Moving rear part of a model aeroplane's tailplane, which steers it up and down. Datum: the hinge line at mid-span; x to the left, y aft, z up.

- The tailplane leaves a gap 420 wide. At the hinge it is about 15 thick, from z -13 to 2, and its surfaces run on to a trailing edge at y 59.
- Hinge: adhesive tape, one strip 9 wide lying across the line at z 0, another folded 8 down into the gap below.
- Swing: ±20 degrees. At 30 m/s this takes 0.16 N m, all through one horn.
- Horn: base 11 x 18, with a peg 3.9 x 8.8 that reaches 9 below the base, centred at x -15, y 16. A backing plate, 11 x 12, is screwed against the peg's end from below.
- Stiffener: a carbon strip 5 high, 1 thick and 380 long, on edge at y 31.
- The maker's foam line fills nothing under 3 mm.
- 6,000 a year.

Low weight behind the hinge and a true aerofoil both point to moulded foam. The part is 414 wide, 3 clear at each end, and tapers to a 3 mm trailing edge, the least that fills.

Its front face slopes back by nearly 20 degrees below a 1 mm lip. With a like slope on the tailplane the vee opens to 39 degrees, ample for the downward swing. On top, a flat step takes the tape.

The horn must not work loose in soft foam. Its two seats are 9.6 apart while the peg is 9 long, so tightening the screw squeezes the foam by 0.3 on each side and then stops on the peg. The slot is 8.2 long for a peg of 8.8, so it grips too. Between the tape's step and the horn's seat, a plain step would leave a ridge of foam 1.5 high and only 1.4 to 1.9 thick, which won't fill. So the step runs back into the seat at z 0, 12 wide and centred at x -15.

One horn drives the whole width, so the ends would lag. The tape holds the front edge, so the strip 31 behind it resists that twist. Its slot opens downwards and leaves 3.8 of foam above.

The model, in CadQuery:

```python
"""Elevator, built about the whole aeroplane's datum: the hinge line at mid-span, the brief's datum, lies at y 981, z 85.5. The axes point the same way."""

import math
import cadquery as cq

DRAFT = 1
FOAM_DRAFT = 2
GAP = 0.2  # glue line, and play between mouldings
SQUEEZE = 0.3  # on each side of what is pushed into foam
EDGE = 3  # trailing edges: the thinnest foam that fills
TAPE_W = 9
ELEVATOR_HORN_X = -15
HORN_SEAT, PLATE_SEAT, HORN_FOOT = -1.5, -10.5, 16  # from the hinge line: the two seats' levels and the peg's station
HORN_PEG = 4.4  # half the peg's length
STAB_Z, STAB_LE, STAB_TE, STAB_SWEEP, STAB_DEPTH = 80, 873, 1040, 8.3, 7.3
STAB_HALF = 244
TAIL_FOIL = [(0.012, 0.33), (0.045, 0.6), (0.12, 0.85), (0.25, 1), (0.45, 1), (0.65, 0.86), (0.85, 0.44), (1, 0)]
ELEVATOR_HALF, ELEVATOR_Y, ELEVATOR_Z = 207, 981, 85.5
ELEVATOR_STRIP = (1012, 380)


def tan(degrees):
    return math.tan(math.radians(degrees))


def pocket(x, y, length, width, start, end, draft=FOAM_DRAFT):
    """A rectangular cutter from start to end, widening by the draft as it goes."""
    spread = 2 * abs(end - start) * tan(draft)
    return (
        cq.Workplane("XY", origin=(x, y, start))
        .rect(length, width)
        .workplane(offset=end - start)
        .rect(length + spread, width + spread)
        .loft(ruled=True)
    )


def stab_section(x):
    """A section with a blunt trailing edge."""
    le = STAB_LE + abs(x) * tan(STAB_SWEEP)

    def side(way):
        return [
            cq.Vector(x, le + s * (STAB_TE - le), STAB_Z + way * (t * STAB_DEPTH + EDGE / 2 * s**0.8))
            for s, t in TAIL_FOIL
        ]

    points = side(1)[::-1] + [cq.Vector(x, le, STAB_Z)] + side(-1)
    steps = [-(s**0.6) for s, _ in TAIL_FOIL[::-1]] + [0] + [s**0.6 for s, _ in TAIL_FOIL]
    return cq.Wire.assembleEdges(
        [cq.Edge.makeSpline(points, parameters=steps), cq.Edge.makeLine(points[-1], points[0])]
    )


def stab_skin():
    sections = [stab_section(x) for x in (-STAB_HALF, 0, STAB_HALF)]
    return cq.Workplane(obj=cq.Solid.makeLoft(sections, True))


VEE = [(7.5, -21), (0.4, -1)]  # one face of the vee under a hinge


def behind_hinge():
    """All behind the moving face of the hinge: a flat groove for the tape above, a vee below."""
    face = [*VEE, (VEE[1][0], 0), (TAPE_W / 2 + 0.4, 0), (TAPE_W / 2 + 3, 9)]
    profile = face + [(110, 9), (110, -21)]
    return (
        cq.Workplane("YZ", origin=(-ELEVATOR_HALF, ELEVATOR_Y, ELEVATOR_Z))
        .polyline(profile)
        .close()
        .workplane(offset=2 * ELEVATOR_HALF)
        .polyline(profile)
        .close()
        .loft(ruled=True)
    )


def horn_seats(x, y, z):
    """The recesses for a horn and its backing plate, and the slot for its peg: all three squeeze the foam once the plate is screwed down on the peg."""
    y, grip = y + HORN_FOOT, HORN_PEG - SQUEEZE
    return [
        pocket(x, y, 11 + 2 * GAP, 18 + 2 * GAP, z + HORN_SEAT + SQUEEZE, z + 8),
        pocket(x, y, 11 + 2 * GAP, 12 + 2 * GAP, z + PLATE_SEAT - SQUEEZE, z - 20),
        pocket(x, y, 4.2, 2 * grip, z + PLATE_SEAT - 1, z + 1, DRAFT),
        pocket(x, y - 11, 12, 4, z, z + 8),  # the tape's step runs back into the horn's recess: a ridge between them wouldn't fill
    ]


def strip_slot(y, length):
    """For a carbon strip 1 thick and 5 high, glued in on edge from below."""
    return pocket(0, y, length + 2, 1.4, STAB_Z + 1, 70, DRAFT)


def make_elevator():
    elevator = stab_skin().intersect(behind_hinge())
    for seat in horn_seats(ELEVATOR_HORN_X, ELEVATOR_Y, ELEVATOR_Z):
        elevator = elevator.cut(seat)
    return elevator.cut(strip_slot(*ELEVATOR_STRIP))


result = make_elevator()
```
